This cover closes the right half of the top of a clean-room axis, 758 mm long, and carries one edge of its sealing strip. Heights are from the bed, x from the centreline, in mm.

The body's wall ends at height 73, from x 77.5 to 83.1, with M3 threads at x 81.5, 98, 398 and 698 from the drive end. A rim outside it, out to x 85, reaches 79.8. Bearing housings support the cover at 80, from x 47 to 65, with M4 threads at x 61, 9 from each end; within x 47 they rise to 83.5. The far end plate's M4 screw enters at x 76.5, height 77.

The strip, 110 wide, lies at 83.5, over a magnet strip 5 × 1.5 centred at x 52. Below, the saddle reaches 78 within x 63, and 71 within x 76. Above, the table passes at 84.5; its 88 wide neck, root radii 5, dips between.

600 a year, plus 600 mirrored.

The section is the same over all 758 mm, so it is a 6063 extrusion, milled only for screws. Turned end for end, the same profile makes the mirrored cover, and one die serves 1,200 pieces.

The plate fills the height from 80 to 84 mm, 0.5 mm under the table. The strip's seat takes 0.5 mm of that and the magnet's groove 1.5 mm, which leaves 2 mm. The inner edge is at x 47.5: 0.5 mm from the housings, 3.5 mm from the neck's flank, about 0.9 mm from its rounded root, and 7.5 mm under the strip.

A rib, 10.4 mm wide and 7 mm deep, stands on the wall. It stiffens the overhanging plate, gives the end plate's thread enough metal, and passes 2 mm above the saddle. Over the body's rim I leave 0.2 mm, so that the rim carries nothing.

The M3 screws lie so near the rounded edge that their heads sit in notches open to the side.

The part in build123d (millimetres):

```python
"""Right side cover."""

import math
from build123d import *

PITCH = {3: 0.5, 4: 0.7, 5: 0.8, 6: 1, 8: 1.25}
CORE = {3: 2.5, 4: 3.3, 5: 4.2, 6: 5, 8: 6.8}
CLEAR = {3: 3.4, 4: 4.5, 5: 5.5, 6: 6.6}
COUNTERSINK = 9  # ISO 10642 M4
EDGE_M = 3
TOP_M = 4
END_M = 4
BODY_W, BODY_L, BODY_H = 170, 758, 84
WALL_Z = 73
RIM_T = 1.9
DIE_R, DIE_TIP_R = 2, 0.5  # inner corners and edges of the extrusions
END_THREAD = 12
SEAM = 0.2
EDGE_R = 4
COVER_Z = BODY_H - EDGE_R  # underside
OPENING_X, COVER_RIB_X = 47.5, (72.5, BODY_W / 2 - RIM_T - SEAM)
EDGE_SCREW_X, EDGE_SCREW_Y, EDGE_NOTCH = 81.5, (98, 398, 698), 7
END_SCREW_Y = 9
COVER_SCREW_X = 61
STRIP_W, STRIP_Z, STRIP_PLAY = 110, 83.5, 0.4
MAGNET_X, MAGNET_W, MAGNET_T = 52, 5, 1.5
END_SCREW_HIGH = (76.5, 77)
FAR = (0, 1, 0)
NEAR = (0, -1, 0)
RIGHT = (1, 0, 0)
ON = (Align.CENTER, Align.CENTER, Align.MIN)
CLAMP_Y = (END_SCREW_Y, BODY_L - END_SCREW_Y)


def facing(at, way):
    """The place at a point whose z axis runs along way."""
    return Plane(origin=at, x_dir=FAR if way[0] else RIGHT, z_dir=way).location


def across(y):
    """The plane of a cross-section at y: x to the right, heights upward; it extrudes toward the drive end."""
    return Plane.XZ.offset(-y)


def corners(sketch, points):
    return [v for v in sketch.vertices() if any(math.hypot(v.X - x, v.Y - y) < 0.01 for x, y in points)]


def bored(mouths, way, d, depth):
    with Locations(*[facing(at, way) for at in mouths]):
        Cylinder(d / 2, depth, align=ON, mode=Mode.SUBTRACT)


def drilled(mouths, way, d, depth):
    """Blind holes that end in the drill's point."""
    bored(mouths, way, d, depth)
    with Locations(*[facing(at, way) * Pos(0, 0, depth) for at in mouths]):
        Cone(d / 2, 0, 0.3 * d, align=ON, mode=Mode.SUBTRACT)


def tapped(mouths, way, m, depth):
    """Blind threads, drilled three pitches deeper."""
    drilled(mouths, way, CORE[m], depth + 3 * PITCH[m])
    bored(mouths, way, m, depth)


def side_cover_section():
    side, seat, (inner, outer) = BODY_W / 2, STRIP_W / 2 + STRIP_PLAY, COVER_RIB_X
    with BuildSketch() as section:
        Polygon((OPENING_X, COVER_Z), (inner, COVER_Z), (inner, WALL_Z), (outer, WALL_Z), (outer, COVER_Z), (side - EDGE_R, COVER_Z),
                (side - EDGE_R, BODY_H), (seat, BODY_H), (seat, STRIP_Z), (OPENING_X, STRIP_Z), align=None)
        fillet(corners(section, [(inner, COVER_Z)]), DIE_R)
        fillet(corners(section, [(OPENING_X, STRIP_Z), (OPENING_X, COVER_Z), (inner, WALL_Z), (outer, WALL_Z)]), DIE_TIP_R)
        with BuildLine():  # the rounded edge
            arc = CenterArc((side - EDGE_R, COVER_Z), EDGE_R, 0, 90)
            Polyline(arc @ 1, (side - EDGE_R, COVER_Z), arc @ 0)
        make_face()
        with Locations((MAGNET_X, STRIP_Z)):
            Rectangle(MAGNET_W + SEAM, 2 * MAGNET_T, mode=Mode.SUBTRACT)
    return section.sketch


with BuildPart() as cover:
    with BuildSketch(across(BODY_L)):
        add(side_cover_section())
    extrude(amount=BODY_L)
    for width, floor in ((EDGE_NOTCH, COVER_Z), (CLEAR[EDGE_M], WALL_Z)):  # notches for the edge screws' heads and shanks
        with BuildSketch(Plane.XY.offset(floor)):
            with Locations(*[(EDGE_SCREW_X + EDGE_R, y) for y in EDGE_SCREW_Y]):
                SlotCenterToCenter(2 * EDGE_R, width)
        extrude(amount=BODY_H - floor, mode=Mode.SUBTRACT)
    with Locations(*[(COVER_SCREW_X, y, BODY_H) for y in CLAMP_Y]):
        CounterSinkHole(CLEAR[TOP_M] / 2, COUNTERSINK / 2, counter_sink_angle=90)
    tapped([(END_SCREW_HIGH[0], BODY_L, END_SCREW_HIGH[1])], NEAR, END_M, END_THREAD)

result = cover.part
```
